People operate a knee-high delivery robot from above, through a panel at its front. Heights from the floor, other sizes from the robot's middle, in mm.

- Front cover: outer face 225 ahead. Its opening is a V with 45-degree flanks and a round bottom, radius 116.3, at height 130.7. Its top edge lies at 214.7 and runs into the V with rounds of 11.7.
- Top cover: surface at 224, 2.5 thick, front edge rounded to 7, with a cut-out 282.6 wide back to 179.7 ahead.
- Deck: overhangs the panel, from 254 up and out to 225 ahead.
- Fixing: a plate at 215 with M4 threads at x ±115, 163 ahead, under the top cover. Nothing holds the panel lower down.
- Two walls, 2 thick at x ±81, end 186 ahead.
- To carry: two 22 mm push buttons with 25 mm flanges; a display with a 64 × 22 glass and screws at 76 × 16, behind a clear lens of 65.6 × 23.6 × 1.5; a 31 mm dial on an encoder with an M7 bush, whose board has screws 48 apart.
- Hard presses of 50 N.
- 200 a year, in black.

Seen from above, an upright panel is hard to read, so the middle of the face leans back 20 degrees. Display and buttons sit near its top, with the dial below. The deck's edge hides the top of the display from eyes steeper than about 50 degrees above it, so a standing person reads all of it only from a good metre ahead.

The back needs bosses for two boards, a dial well and a lens seat. Sheet cannot give these, and finishing 200 prints a year to a good surface is slow, so I mould it in tough PC-ABS with walls of 3 mm. In the scoop these are measured along the tool's opening: square to its steep flanks, beside the rim, that leaves about 1.7 mm, which PC-ABS still fills. The tool opens square to the tilted face. Screw bosses, tubes and their bores follow that direction with draft, and the screw slots in the ears are open at the rear, so they need no slides. The holes for buttons and encoder, the display's opening, the lens seat and its frame, and the sides of the ears' slots are drawn straight, and must get 1 degree before the tool is cut.

The ears do need slides. Along the tool's opening, the panel's rear edge stands before 8 mm of each foot's upper face, and neither half of the tool can leave the hollow between them. A slide above each ear, drawn up along the tilt of the face, must form it.

Two ears reach under the top cover to the M4 threads. They hold only the top edge, and a press on the dial, 66 mm lower, would swing the panel inward. Two tubes behind the face therefore bear on the front edges of the walls.

The outline leaves 0.3 mm to the V and to the top cover's sides. Inside, the corner between face and top has a radius of 1.5 mm.

The model, in CadQuery:

```python
"""Front panel, in its place on the robot: z is the height from the floor, and ahead is -y."""

import math
import cadquery as cq

HALF = 225  # half the width and half the length
SKIRT_TOP = 215
VEE_HALF = 132  # the front cover's cut: flanks at 45 degrees and a round bottom
VEE_R = 116
VEE_LIP_R = 12
RIM_TOP = 224
RIM_R = 7
PANEL_HALF = 141
PANEL_BACK = -180
PANEL_TILT = 20
PANEL_TOP_Y = -190  # where the tilted face meets the top
PANEL_T = 3
PANEL_RIM = 4
COVE_R, COVE_HALF = PANEL_T / 2, 92  # inside, along the top of the flat face
MOULD_DRAFT = 1
FACE_R, FACE_FLANK, FACE_LOW = 70, 58, 140  # outline of the flat middle of the scoop
BUTTON_X, BUTTON_DOWN = 60, 17  # "down" runs from the top edge along the tilted face
DISPLAY_DOWN, DISPLAY_L, DISPLAY_H = 21, 66, 24
LENS_SEAT = 3
DIAL_DOWN = 70
DIAL_WELL_D = 35
DIAL_WELL = 7
EAR_X, EAR_Y, EAR_END, EAR_W, EAR_T, EAR_KNEE = 115, -163, -156, 18, 3, -172
EDGE_DRAFT = 2
PROP_DOWN, PROP_D, PROP_BORE = 45, 9, 4
ENCODER_H, ENCODER_SEAT = 6.5, DIAL_WELL + 2.5
DIAL_BOSS = ENCODER_SEAT + ENCODER_H
OLED_HOLES = (76, 16)
DIAL_SCREWS = 48
SHEET = 2  # thickness and inner bend radius of bent sheet
BAY = 80  # from the middle to each inner wall
WALL_X = BAY + SHEET
WALL_FRONT = -186
CLEAR = {3: 3.4, 4: 4.5, 5: 5.5, 6: 6.6}


def vee(plane, radius, low, flank=45, top=240):
    """A V with a round bottom at the height low, drawn on an upright plane."""
    a = math.radians(flank)
    x, z = radius * math.sin(a), low + radius * (1 - math.cos(a))
    far = x + (top - z) / math.tan(a)
    return (
        cq.Workplane(plane)
        .moveTo(-x, z)
        .threePointArc((0, low), (x, z))
        .lineTo(far, top)
        .lineTo(-far, top)
        .close()
    )


VEE_LOW = SKIRT_TOP - VEE_HALF + VEE_R * (math.sqrt(2) - 1)
FRONT = cq.Plane((0, -HALF, 0), (1, 0, 0), (0, -1, 0))
PANEL = cq.Plane(
    (0, PANEL_TOP_Y, RIM_TOP),
    (1, 0, 0),
    (0, -math.cos(math.radians(PANEL_TILT)), math.sin(math.radians(PANEL_TILT))),
)


def front_cut():
    """What the front cover leaves free for the panel: the V, and all above the cover's edge."""
    above = cq.Workplane(FRONT).center(0, SKIRT_TOP + 20).rect(2 * HALF + 20, 40).extrude(-HALF)
    return (
        vee(FRONT, VEE_R, VEE_LOW)
        .extrude(-HALF)
        .union(above)
        .edges("|Y")
        .filter(lambda e: abs(e.Center().z - SKIRT_TOP) < 0.01 and abs(e.Center().x) < HALF)
        .fillet(VEE_LIP_R)
    )


def scoop():
    """The hollow of the front panel: it leaves the rim steeply and runs out into the tilted face."""
    sections = []
    for inward, deep in ((0, -0.02), (0.3, 0.5), (0.62, 0.84), (1, 1)):
        mix = lambda rim, face, share=inward: rim + (face - rim) * share
        tilt = math.atan(deep * math.tan(math.radians(PANEL_TILT)))
        plane = cq.Plane(
            (0, mix(-HALF, PANEL_TOP_Y, deep) - RIM_TOP * math.tan(tilt) - (deep < 0) * 2, 0),
            (1, 0, 0),
            (0, -math.cos(tilt), math.sin(tilt)),
        )
        section = vee(
            plane,
            mix(VEE_R - PANEL_RIM, FACE_R),
            mix(VEE_LOW + PANEL_RIM, FACE_LOW) / math.cos(tilt),
            mix(45, FACE_FLANK),
            240 / math.cos(tilt),
        )
        sections.append(section.val())
    return cq.Workplane(obj=cq.Solid.makeLoft(sections))


def drafted(diameter, length, narrowing=1):
    """A boss, or the core of a hole, that goes down from z = 0."""
    end = diameter / 2 - narrowing * length * math.tan(math.radians(MOULD_DRAFT))
    return cq.Solid.makeCone(end, diameter / 2, length, cq.Vector(0, 0, -length))


def panel_block(under=0, low=VEE_LOW - 5, back=PANEL_BACK, half=PANEL_HALF):
    """The panel's side view, with the rounded edge of the top cover, at a depth under its skin."""
    return (
        cq.Workplane("YZ", origin=(-half, 0, 0))
        .polyline([(under - HALF, low), (back, low), (back, RIM_TOP - under), (under - HALF, RIM_TOP - under)])
        .close()
        .extrude(2 * half)
        .edges(">Z and <Y")
        .fillet(RIM_R - under)
    )


def panel_hollows(hollow):
    """The scoop, with the dial's well and the seat of the display's lens."""
    face = cq.Workplane(PANEL).workplane(offset=1)
    well = face.pushPoints([(0, -DIAL_DOWN)]).eachpoint(drafted(DIAL_WELL_D, DIAL_WELL + 1), True)
    seat = face.center(0, -DISPLAY_DOWN).rect(DISPLAY_L, DISPLAY_H).extrude(-(LENS_SEAT + 1))
    return hollow.union(well).union(seat)


def between_edges(half):
    """What lies between two side edges that have draft from the top down."""
    low = VEE_LOW - 5
    low_half = half - (RIM_TOP - low) * math.tan(math.radians(EDGE_DRAFT))
    return (
        cq.Workplane(FRONT)
        .polyline([(-half, RIM_TOP), (half, RIM_TOP), (low_half, low), (-low_half, low)])
        .close()
        .extrude(-HALF)
    )


def panel_ear():  # it slopes down under the top cover and lies on the upper plate
    under, foot = RIM_TOP - PANEL_T, SKIRT_TOP + EAR_T
    root = EAR_KNEE - (under + 1 - SKIRT_TOP) / math.tan(math.radians(PANEL_TILT - MOULD_DRAFT))
    tip = EAR_END + EAR_T * math.tan(math.radians(PANEL_TILT))  # the end lies parallel to the tilted face; the left ear takes the gate there
    slot = (
        cq.Workplane("XY", origin=(0, EAR_END, SKIRT_TOP))
        .slot2D(2 * (EAR_END - EAR_Y) + CLEAR[4], CLEAR[4], 90)
        .extrude(EAR_T)
    )
    return (
        cq.Workplane("YZ", origin=(-EAR_W / 2, 0, 0))
        .polyline([
            (EAR_KNEE, SKIRT_TOP),
            (EAR_END, SKIRT_TOP),
            (tip, foot),
            (EAR_KNEE, foot),
            (PANEL_BACK, under),
            (PANEL_BACK, under + 1),
            (root, under + 1),
        ])
        .close()
        .extrude(EAR_W)
        .intersect(between_edges(EAR_W / 2))
        .cut(slot)
    )


def panel_cove():
    """The round in the inside corner between the tilted face and the top."""
    corner = lambda under: cq.Vector(PANEL_TOP_Y + under * math.tan(math.radians(45 - PANEL_TILT / 2)), RIM_TOP - under)
    inside, down = corner(PANEL_T), cq.Vector(-PANEL.yDir.y, -PANEL.yDir.z)
    return (
        cq.Workplane("YZ", origin=(-COVE_HALF, 0, 0))
        .polyline([inside, inside + cq.Vector(COVE_R, 0), corner(PANEL_T / 2), inside + down * COVE_R])
        .close()
        .extrude(2 * COVE_HALF)
        .edges(cq.selectors.NearestToPointSelector((0, inside.x, inside.y)))
        .fillet(COVE_R)
    )


def panel_props():
    """Two tubes that bear on the front edges of the inner walls when the dial or a button is pushed."""
    tube = drafted(PROP_D, 40, 0.6).cut(drafted(PROP_BORE, 40, -0.6))
    x = (BAY + WALL_X) / 2
    behind = cq.Workplane("XZ", origin=(0, WALL_FRONT, 0)).rect(2 * HALF, 2 * HALF).extrude(-20)
    props = cq.Workplane(PANEL).workplane(offset=14)
    left = props.pushPoints([(-x, -PROP_DOWN)]).eachpoint(tube, True).cut(behind)
    right = props.pushPoints([(x, -PROP_DOWN)]).eachpoint(tube, True).cut(behind)
    return left.union(right)


hollow = scoop()
panel = (
    panel_block()
    .intersect(between_edges(PANEL_HALF))
    .faces(">Y")
    .edges("<X or >X")
    .fillet(5)
    .intersect(front_cut())
)

# hollow from behind
panel = panel.cut(panel_block(PANEL_T, back=0, half=HALF).cut(hollow.translate(PANEL.zDir * -PANEL_T)))

panel = panel.union(panel_cove())
for x in (-EAR_X, EAR_X):
    panel = panel.union(panel_ear().translate((x, 0, 0)))
panel = panel.union(panel_props())

# behind the face
behind = cq.Workplane(PANEL).workplane(offset=1 - PANEL_T)
dial = behind.center(0, -DIAL_DOWN)
display = behind.center(0, -DISPLAY_DOWN)
panel = (
    panel
    .union(dial.eachpoint(drafted(DIAL_WELL_D + 4, ENCODER_SEAT - PANEL_T + 1), True))
    .union(dial.rarray(DIAL_SCREWS, 1, 2, 1).eachpoint(drafted(6.5, DIAL_BOSS - PANEL_T + 1), True))
    .cut(
        dial.workplane(offset=-3)
        .rarray(DIAL_SCREWS, 1, 2, 1)
        .eachpoint(drafted(2.1, DIAL_BOSS - PANEL_T, -0.6), True)
    )
    .union(display.rect(DISPLAY_L + 4, DISPLAY_H + 4).extrude(-3))
    .union(display.rarray(*OLED_HOLES, 2, 2).eachpoint(drafted(4.8, 6), True))
    .cut(display.rarray(*OLED_HOLES, 2, 2).eachpoint(drafted(1.6, 7, -0.6), True))
)

panel = (
    panel
    .cut(panel_hollows(hollow))
    .cut(cq.Workplane(PANEL).center(0, -DIAL_DOWN).cylinder(30, 3.6))
    .cut(cq.Workplane(PANEL).center(0, -DISPLAY_DOWN).box(DISPLAY_L - 6, DISPLAY_H - 6, 20))
    .cut(
        cq.Workplane(PANEL)
        .pushPoints([(-BUTTON_X, -BUTTON_DOWN), (BUTTON_X, -BUTTON_DOWN)])
        .cylinder(10, 11.2)
    )
)

result = panel
```
